A profile guide rail has to be fixed to three machined pads on a welded beam. This part goes between them. Positions are (along, up) from the rail's middle.

- Pads: 40 wide, 56 high, centred at -185, 0 and 185 along, each with M6 threads 18 above and below the middle.
- The outer pads have 4 mm reamed holes at (-172, -12) and (198, -12) for pins that align the rail.
- Rail: 20 wide, 480 long, eight M5 screws at 60 pitch.
- A packer lies on the pads. From its face to the rail's bed there are 12.
- The rail's folding cover, 56 wide, passes 0.5 above the bed.
- A cable trough lies 35 above the rail's middle.
- Loads at each of the two blocks that run on the rail: about 800 N up or down, and 530 N square to the pads.
- Outdoors, in grinding dust. Forty a year.

The rail copies whatever it is screwed to, so flatness matters most. Ground 6061-T6 tooling plate, 12 thick, brings it without further facing. The laser cuts the outline, and the mill drills and taps.

At 490 × 60 the plate shows 5 beyond each end of the rail. Its upper edge stays 5 below the trough.

The six M6 screws sit in 11 mm counterbores, 6.5 deep, because their 6 mm heads would otherwise foul the cover that passes 0.5 above. The two pin holes are placed so that the pins' sides touch the rail's edge: 12 - 2 = 10, half the rail's width. The same pins locate the plate on the pads and the rail on the plate.

Between pads the plate spans 145. Taken as simply supported and without the rail's help, 530 N bends it by 530 × 145³/(48 × 69,000 × 8,640) = 0.056.

CAD program (CadQuery, mm):

```python
"""Guide plate. The rail's middle lies at x = -55, y = 135, and its bed at z = 12."""

import cadquery as cq

CLEAR = {3: 3.4, 4: 4.5, 5: 5.5, 6: 6.6, 8: 9, 10: 11, 12: 13}
SPOT_FACE = {5: 10, 6: 11, 8: 14}
TILT_Z = 100
BEAM_Z = 235
CROSS_RANGE = (-170, 60)
GUIDE_W = 20
GUIDE_PITCH = 60
BLOCK_L = 80
BLOCK_PITCH = 90
CROSS_FOLD = 40
CROSS_RAIL_L = CROSS_RANGE[1] - CROSS_RANGE[0] + BLOCK_PITCH + BLOCK_L + 2 * CROSS_FOLD
PLATE_T = 15
PACKER_T = 3
GUIDE_PLATE_H = 60
GUIDE_Z, GUIDE_U = BEAM_Z - TILT_Z, sum(CROSS_RANGE) / 2
PAD_U = (-185, 0, 185)
PAD_SCREWS = [(0, -18), (0, 18)]
RAIL_DOWEL = 4
PAD_DOWEL = (13, -(GUIDE_W + RAIL_DOWEL) / 2)  # it locates the plate, and the rail lies on it
GUIDE_SCREWS = [(u, z) for u in PAD_U for _, z in PAD_SCREWS]
GUIDE_DOWELS = [(u + PAD_DOWEL[0], PAD_DOWEL[1]) for u in PAD_U[::2]]
RAIL_HOLES = (CROSS_RAIL_L - 40) // GUIDE_PITCH + 1

t = PLATE_T - PACKER_T
middle = (GUIDE_U, GUIDE_Z, 0)

result = (
    cq.Workplane("XY", origin=middle)
    .box(CROSS_RAIL_L + 10, GUIDE_PLATE_H, t, centered=(True, True, False))
    .edges("|Z")
    .fillet(5)
    .faces(">Z")
    .workplane(origin=middle)
    .pushPoints(GUIDE_SCREWS)
    .cboreHole(CLEAR[6], SPOT_FACE[6], 6 + 0.5)
    .faces(">Z")
    .workplane(origin=middle)
    .pushPoints(GUIDE_DOWELS)
    .hole(RAIL_DOWEL)
    .faces(">Z")
    .workplane(origin=middle)
    .rarray(GUIDE_PITCH, 1, RAIL_HOLES, 1)
    .hole(5)
)
```
